Each servo of our walking robot needs a second bearing opposite its output, and this part provides it. Datum: the output axis at the underside of the ears, output along +z.

The case is 12.2 mm wide, runs from x = -16.7 to 6.1 and ends at z = -15.9. The near ear has a 2.3 mm hole at x = 8.6 and ends at 10.85. A flat lead, 3.6 x 1.2 mm, leaves at x = 6.1, z = -11.9; its plug is already fitted. On half of the servos the lead must turn about 70 degrees to +y and be tied down with a 2.5 mm cable tie, at no less than 3.6 mm radius.

A bracket arm with a 5 mm bore turns on the axis between z = -21.7 and -24.7, loading it with 5 N sideways. The bracket's web passes 17.5 mm from the axis. A 2 mm pin at x = 8.5, from below, sets zero. We use 360 a year.

The axle must line up with an output that is out of reach, so the part takes its position from the case. Two lips, 2 mm thick, grip the sides with 0.1 mm of play, and a post under the near ear takes one tapping screw.

The axle is a bought nylon sleeve, 4.76 mm across, clamped by a No. 4-40 screw. Its nut drops into a pocket in the 4.2 mm floor, and the servo's case shuts it in. The 2.9 mm hole for the screw and the 2.05 mm hole for the pin are drilled in one jig.

Since the plug is already on, the lead's window is open to one side. Its roof rises at 45 degrees, so the PLA print stands on its bottom without support. A saddle of 5 mm radius turns the lead 70 degrees onto a fin 2.5 mm thick, notched for the tie. All servos get the same piece; where the lead isn't tied, the fin does no harm.

CAD program (OpenSCAD, mm):

```openscad
// Pivot piece. Cups a servo's bottom, in the servo's frame, and carries a stub axle in line with its output. A saddle turns the lead onto a fin.

$fn = 96;
eps = 0.01;

CASE_W = 12.2;
CASE_L = 22.8;
CASE_END = 6.1;  // output axis to the near end
CASE_DOWN = 15.9;
CASE_MID = CASE_END - CASE_L / 2;
EAR_L = 32.3;
EAR_PITCH = 27.8;
EAR_NEAR = CASE_MID + EAR_PITCH / 2;
LEAD_Z = -11.9;
NUT_AF = 6.35;
FITTED_HOLE = 2.9;  // drilled; places the screw of a pivot
TAP_PILOT = 1.8;
LEAD_IN = 0.5;
EDGE_BREAK = 0.3;
SEAT_PLAY = 0.3;  // between the case's near end and the post; the ear's screw places the part lengthwise
PUSH_FIT = 0.1;  // each side, where a print is placed by what it is pushed over
// a 2 mm pin slips through the bracket's arm into this hole when the joint is at zero
ZERO_AT = 8.5;
ZERO_HOLE = 2.05;
ZERO_DEPTH = 2.5;
CUP_HALF = 8.2;  // half the cup's width across the case; the fin stands out beyond it
CUP_SEAT = CASE_W / 2 + PUSH_FIT;
CUP_FLOOR = -CASE_DOWN - PUSH_FIT;
CUP_T = 4.2;
CUP_LIP = -12;
CUP_BACK = -6;
LIP_R = 3.5;
CUP_BOTTOM = CUP_FLOOR - CUP_T;
CUP_END = CASE_MID + EAR_L / 2;
CUP_CHAMFER = 2;
// pocket of the stub axle's nut, which the servo's case shuts
NUT_FLOOR = 1;
NUT_PLAY = 0.15;
// the window is open to one side, where the servo's lead slips in
LEAD_WINDOW_W = 4.8;
LEAD_HEADROOM = 1;
// turns a tied lead away from the bracket's web
SADDLE_R = 5;
SADDLE_SIDE = 7.6;
SADDLE_TURN = 70;
// the fin runs on from the saddle, and the lead is tied to it
FIN_L = 4.4;
FIN_T = 2.5;
FIN_R = 1;
TIE_W = 2.5;
TIE_T = 1;
TIE_PLAY = 0.4;
WIRE_D = 1.2;
LEAD_W = 3 * WIRE_D;
SADDLE_AT = [CUP_END - SADDLE_R * sin(SADDLE_TURN), SADDLE_SIDE];

post = CASE_END + SEAT_PLAY;
half = LEAD_WINDOW_W / 2;
eaves = LEAD_Z + LEAD_HEADROOM;

// root of the fin's face in the servo's frame: x along the lead, y into the fin
module at_fin(z = 0) {
    translate([SADDLE_AT.x, SADDLE_AT.y, z])
        rotate(SADDLE_TURN)
            translate([0, -SADDLE_R, 0])
                children();
}

// extrudes a profile of y and z along x
module along_x(from, to) {
    translate([from, 0, 0])
        rotate([90, 0, 90])
            linear_extrude(to - from)
                children();
}

module channel() {
    difference() {
        along_x(CUP_BACK, CUP_END)
            difference() {
                polygon([
                    [-CUP_HALF + CUP_CHAMFER, CUP_BOTTOM],
                    [CUP_HALF - CUP_CHAMFER, CUP_BOTTOM],
                    [CUP_HALF, CUP_BOTTOM + CUP_CHAMFER],
                    [CUP_HALF, CUP_LIP],
                    [-CUP_HALF, CUP_LIP],
                    [-CUP_HALF, CUP_BOTTOM + CUP_CHAMFER]
                ]);
                translate([-CUP_SEAT, CUP_FLOOR])
                    square([2 * CUP_SEAT, CASE_DOWN]);
            }

        // rounded back corners of the lips
        rotate([90, 0, 0])
            linear_extrude(2 * CUP_HALF + 2 * eps, center = true)
                difference() {
                    translate([CUP_BACK - eps, CUP_LIP - LIP_R])
                        square(LIP_R + eps);
                    translate([CUP_BACK + LIP_R, CUP_LIP - LIP_R])
                        circle(LIP_R);
                }

        // lead-in of the lips
        translate([0, 0, CUP_FLOOR])
            linear_extrude(CUP_LIP - CUP_FLOOR + eps)
                polygon([
                    [CUP_BACK - 2 * eps, CUP_SEAT + LEAD_IN + eps],
                    [CUP_BACK + 2 * LEAD_IN, CUP_SEAT],
                    [CUP_BACK + 2 * LEAD_IN, -CUP_SEAT],
                    [CUP_BACK - 2 * eps, -CUP_SEAT - LEAD_IN - eps]
                ]);
    }
}

// post under the near ear; the window's roof rises at 45 degrees
module ear_post() {
    along_x(post, CUP_END)
        difference() {
            polygon([
                [CUP_HALF, CUP_FLOOR],
                [CUP_HALF, LEAD_Z + 3],
                [CASE_W / 2, 0],
                [-CASE_W / 2, 0],
                [-CUP_HALF, LEAD_Z + 3],
                [-CUP_HALF, CUP_FLOOR]
            ]);
            polygon([
                [-half, CUP_FLOOR - eps],
                [half, CUP_FLOOR - eps],
                [half, CUP_LIP],
                [CUP_HALF + eps, CUP_LIP],
                [CUP_HALF + eps, eaves + half + CUP_HALF + eps],
                [-half, eaves]
            ]);
        }
}

module saddle_cut() {
    translate([SADDLE_AT.x, SADDLE_AT.y, CUP_FLOOR])
        linear_extrude(CUP_LIP - CUP_FLOOR + eps)
            difference() {
                translate([0, -SADDLE_SIDE])
                    square([SADDLE_R, SADDLE_SIDE]);
                rotate(SADDLE_TURN)
                    circle(SADDLE_R);
            }
}

module fin() {
    at_fin(CUP_BOTTOM)
        linear_extrude(CUP_LIP - CUP_BOTTOM)
            hull() {
                square([FIN_L - FIN_R, FIN_T]);
                for (y = [FIN_R, FIN_T - FIN_R])
                    translate([FIN_L - FIN_R, y])
                        circle(FIN_R);
            }
}

// the tie's way round the fin
module tie_cut() {
    at_fin(CUP_LIP - LEAD_W / 2)
        along_x(0, TIE_W + TIE_PLAY)
            difference() {
                translate([FIN_T / 2, 0])
                    square([FIN_T + 2 * (TIE_T + TIE_PLAY), LEAD_W + 2 * (TIE_T + TIE_PLAY)], center = true);
                translate([0, -LEAD_W / 2])
                    square([FIN_T, LEAD_W]);
            }
}

module nut_pocket() {
    flat = NUT_AF / 2 + NUT_PLAY;
    translate([0, 0, CUP_BOTTOM + NUT_FLOOR])
        cylinder(h = CUP_T - NUT_FLOOR + eps, r = flat / cos(30), $fn = 6);
    translate([0, 0, CUP_FLOOR - EDGE_BREAK])
        cylinder(h = EDGE_BREAK + eps, r1 = flat / cos(30), r2 = (flat + EDGE_BREAK + eps) / cos(30), $fn = 6);
}

module zero_hole() {
    translate([ZERO_AT, 0, CUP_BOTTOM - eps]) {
        cylinder(h = ZERO_DEPTH + eps, d = ZERO_HOLE);
        cylinder(h = EDGE_BREAK + eps, r1 = ZERO_HOLE / 2 + EDGE_BREAK + eps, r2 = ZERO_HOLE / 2);
    }
}

difference() {
    union() {
        difference() {
            union() {
                channel();
                ear_post();
            }
            saddle_cut();
        }
        fin();
    }
    tie_cut();
    translate([EAR_NEAR, 0, LEAD_Z])
        cylinder(h = -LEAD_Z + eps, d = TAP_PILOT);
    nut_pocket();
    translate([0, 0, CUP_BOTTOM - eps])
        cylinder(h = CUP_T + eps, d = FITTED_HOLE);
    zero_hole();
}
```
